A horizontal needle arm has to be fixed to the top of an upright lifting rod, so that direction and reach come out right without adjusting. The 10 mm rod ends in a shoulder, from which heights are taken, and a spigot of 7 mm, 8 mm long, with a flat at height 4 that faces 42 degrees anticlockwise from the arm, seen from above; the arm is an 8 mm plastic bar at height 16.5, with a notch 4.1 mm long on its upper side, right above the rod's axis. A careless hand may press down with 30 N at 130 mm from the rod, the joint stands in acid fumes above open samples, and both arm and joint must come apart for service; yearly need 300.

The joint turns a vertical rod into a horizontal one, under 30 × 130 = 3.9 N m. A short turned cap of 12 mm does this, in 316 stainless because of the fumes.

From below it has a reamed 7 mm seat, 9 mm deep, so the cap lands on the rod's shoulder and not on the spigot's end. An M3 set screw at height 4, turned 42 degrees from the arm, meets the flat and fixes the direction.

The arm passes through a reamed 8.03 mm cross hole. An M4 thread from the top ends in that hole, and its screw drops into the notch, which sets both reach and upright position.

The cross hole leaves a 2 mm wall on each side. Even if those walls took the whole moment, they would see about 170 MPa, below the steel's yield. The lower edge tapers from the rod's 10 mm to 12.

The part in FreeCAD (millimetres):

```python
"""Rod cap."""

import FreeCAD as App
import Part
from FreeCAD import Vector
from math import cos, radians, sin, tan

UP, DOWN = Vector(0, 0, 1), Vector(0, 0, -1)
REAR = Vector(-1, 0, 0)


def polar(radius, angle, z=0):
    return Vector(radius * cos(radians(angle)), radius * sin(radians(angle)), z)


SLIP = 0.03
ROD_D = 10
Z_ROD_CAP = 297.5
ROD_CAP_D = 12
ROD_CAP_H = 27.5
Z_ARM = 314
ARM_ANGLE = 78
ARM_D = 8
FORK_ANGLE = 30
FLAT_ANGLE = FORK_ANGLE + 90
SPIGOT_D = 7
SPIGOT_L = 8
LEAD_IN = 0.4


def tapped(point, along, size, depth):
    return [Part.makeCylinder(size / 2, depth, point, along)]


def reamed(point, along, d, depth, blind=False, lead=LEAD_IN):
    """Its mouth, where the mating part comes in, has a chamfer."""
    sink = round(d + 2 * lead, 1)
    bore = [Part.makeCylinder(d / 2, depth, point, along),
            Part.makeCone(sink / 2, 0, sink / 2, point, along)]
    if blind:
        # depth is that of its full diameter; a blind one ends in the drill's point
        bore.append(Part.makeCone(d / 2, 0, d / 2 / tan(radians(59)), point + along * depth, along))
    return bore


def half_section(points):
    """The face to revolve about z, from corners (radius, z)."""
    corners = [Vector(r, 0, z) for r, z in points]
    return Part.Face(Part.makePolygon(corners + corners[:1]))


Z_CROSS_HOLE, CAP_SCREW_ANGLE = Z_ARM - Z_ROD_CAP, FLAT_ANGLE - ARM_ANGLE
ROD_CAP = [(0, 0), (ROD_D / 2, 0), (ROD_CAP_D / 2, 1.5), (ROD_CAP_D / 2, ROD_CAP_H - 0.8), (ROD_CAP_D / 2 - 0.8, ROD_CAP_H), (0, ROD_CAP_H)]
ROD_CAP_SEAT = reamed(Vector(0, 0, 0), UP, SPIGOT_D, SPIGOT_L + 1, blind=True)
ROD_CAP_BORES = (reamed(Vector(ROD_CAP_D / 2, 0, Z_CROSS_HOLE), REAR, ARM_D + SLIP, ROD_CAP_D)
                 + tapped(Vector(0, 0, ROD_CAP_H), DOWN, 4, ROD_CAP_H - Z_CROSS_HOLE - 3)
                 + tapped(polar(ROD_CAP_D / 2, CAP_SCREW_ANGLE, SPIGOT_L / 2), polar(-1, CAP_SCREW_ANGLE), 3, 3.2))

piece = half_section(ROD_CAP).revolve(Vector(0, 0, 0), UP, 360)
for bore in ROD_CAP_SEAT + ROD_CAP_BORES:
    piece = piece.cut(bore)

result = piece.removeSplitter()
Part.show(result)
```
